An accessory flash slides into a camera's ISO 518 shoe and is fired through one contact in the middle of the bed, which is this part. Taking the bed's surface as datum, it sits in a plastic plate 1 mm thick, whose bore and seat can be made to suit; below come two metal sheets (the circuit's return) down to 2.0 mm, with 3.6 mm holes that it must not touch, and then the camera's plastic roof down to 3.2 mm, with a 6 mm hole, under which a wire is soldered on. Nothing may stand above the bed where the flash's foot slides, and 100,000 are required each year.

The job is to carry a firing signal through four layers, with a wiping contact at the top and a solder joint at the bottom. A headed pin does both. It is C260 brass, which upsets well and conducts well, formed in one blow. Nickel plating keeps the top clean under the sliding foot and takes the solder.

The head is 3 mm across, a good target for the flash's own contact, and 0.5 mm thick. It sinks flush into the plate and leaves 0.5 mm of plastic beneath it.

The shank is 1.6 mm thick and glued into the plate, which centres it with 1 mm of air all round in the metal sheets. It is 5 mm long, so it ends 5.5 mm below the bed and gives 2.3 mm under the roof for the wire.

The part in CadQuery (millimetres):

```python
"""Shoe contact, head up: z = 0 is the underside of the head, 0.5 below the bed's surface."""

import cadquery as cq

CONTACT_D, CONTACT_L, CONTACT_HEAD = 1.6, 5, (3, 0.5)

result = (
    cq.Workplane("XY")
    .circle(CONTACT_HEAD[0] / 2)
    .extrude(CONTACT_HEAD[1])
    .faces("<Z")
    .workplane()
    .circle(CONTACT_D / 2)
    .extrude(CONTACT_L)
)
```
